Under an outdoor robotic mower, a 0.6 kg battery of 98 x 41 mm stands in a pocket that opens downward, and this part shuts the pocket against water jets and carries the battery. Taking the middle of the opening in the housing's flat underside as datum, the opening is 103 x 46 mm with 3 mm corners, the battery's foot stands 2 mm above the face, and bosses for 3.9 mm screws lie at (±65, 0) and (±32.5, ±34.5). A step in the housing begins 44 mm ahead of the datum and hangs 11 mm below the face, and the part should not hang lower than that; dealers open it to change the battery, and 30,000 are made a year.

The joint must stay tight between six screws and survive being reopened, so the seal is a loose O-ring, 100 x 2, in a groove 1.55 deep. That squeezes it by 0.45 mm, or 22 %.

The ring pushes back all the time and would bow a plain plate. The plate is 3.6 mm thick, with a rim and six ribs that reach 10 mm below the face, just inside the 11 mm allowed. PA6-GF30 creeps less than filled polypropylene under such a constant load. Injection moulding gives ribs, groove and holes in one shot, with no slides.

A spigot of 102 x 45 centres the hatch in its opening with 0.5 mm a side. Its edge and three cross ribs stand 2 mm high and carry the battery.

The model, in build123d:

```python
"""Battery hatch."""

import math
from functools import cache
from build123d import *

SIDES = (1, -1)
BIG_CLEAR = 4.4
DRAFT = 1
BATTERY = (98, 41, 72)
BAY_Y = 84
HATCH_X, HATCH_Y, HATCH_T, HATCH_RIM = 65, 34.5, 3.6, 10  # its screws from the middle, its plate, and the depth of its rim and ribs
HATCH_SCREWS = [(HATCH_X, BAY_Y), (HATCH_X / 2, BAY_Y - HATCH_Y), (HATCH_X / 2, BAY_Y + HATCH_Y)]
CUT = Mode.SUBTRACT


def both(points):
    """The points on the left side and their mirror images."""
    return [(s * p[0], *p[1:]) for p in points for s in SIDES]


def pin(d, z0, z1):
    return Solid.make_cylinder(d / 2, abs(z1 - z0), Plane((0, 0, min(z0, z1))))


def drafted(face, z0, z1, draft=DRAFT):
    """A plan, extruded from z0 to z1 with draft."""
    solid = Solid.extrude_taper(face if face.normal_at().Z > 0 else -face, (0, 0, abs(z1 - z0)), draft)
    return Pos(0, 0, z0) * (solid if solid.center().Z * (z1 - z0) > 0 else solid.mirror(Plane.XY))


def plan(points, r=0.0):
    face = Face(Wire.make_polygon([Vector(*p) for p in points]))
    return face.fillet_2d(r, face.vertices()) if r else face


def oblong(w, l, r):
    return plan([(-w / 2, -l / 2), (w / 2, -l / 2), (w / 2, l / 2), (-w / 2, l / 2)], r)


def pad(w, l, r, z0, z1, draft=DRAFT):
    return drafted(oblong(w, l, r), z0, z1, draft)


def slab(w, l, r, z0, z1):
    return Solid.extrude(Pos(0, 0, z0) * oblong(w, l, r), (0, 0, z1 - z0))


def rib(a, b, z0, z1, t=2.2):
    """A rib from a to b in plan."""
    return Pos((a[0] + b[0]) / 2, (a[1] + b[1]) / 2) * Rot(0, 0, math.degrees(math.atan2(b[1] - a[1], b[0] - a[0]))) * pad(math.dist(a, b), t, 0, z0, z1, 0.6)


def place(solid, spots, mode=Mode.ADD):
    """Adds a feature to the part in hand, or cuts it, at each spot."""
    with Locations(*spots):
        add(solid, mode=mode)


@cache
def make_hatch():
    """Its face is at z = 0; the spigot carries the battery and a groove locates the O-ring. A rim and ribs keep it flat between its six screws."""
    w, l = BATTERY[0] + 4, BATTERY[1] + 4
    x, y = HATCH_X + 7.5, HATCH_Y + 7.5
    with BuildPart() as part:
        with BuildSketch():
            RectangleRounded(2 * x, 2 * y, 10)
        extrude(amount=-HATCH_RIM, taper=DRAFT)
        add(pad(2 * x - 5, 2 * y - 5, 7.5, -HATCH_RIM - 1, -HATCH_T), mode=CUT)
        add([rib((1 - x, v), (x - 1, v), 0.5 - HATCH_T, -HATCH_RIM, 2.6) for v in (-l / 2 - 4, l / 2 + 4)])
        add([rib((u, 1 - y), (u, y - 1), 0.5 - HATCH_T, -HATCH_RIM, 2.6) for u in (-w / 2 - 4, -HATCH_X / 2 + 8, HATCH_X / 2 - 8, w / 2 + 4)])
        add(slab(w + 13, l + 13, 9, -1.55, 1) - slab(w + 7.6, l + 7.6, 6.3, -2, 2), mode=CUT)
        add(pad(w, l, 3, -1, 2) - pad(w - 7, l - 7, 1, 3, -0.8))
        add([rib((u, -l / 2 + 1), (u, l / 2 - 1), -1, 2) for u in (-28, 0, 28)])
        place(pin(BIG_CLEAR, -HATCH_T - 1, 1), [(u, v - BAY_Y) for u, v in both(HATCH_SCREWS)], CUT)
    return part.part


result = make_hatch()
```
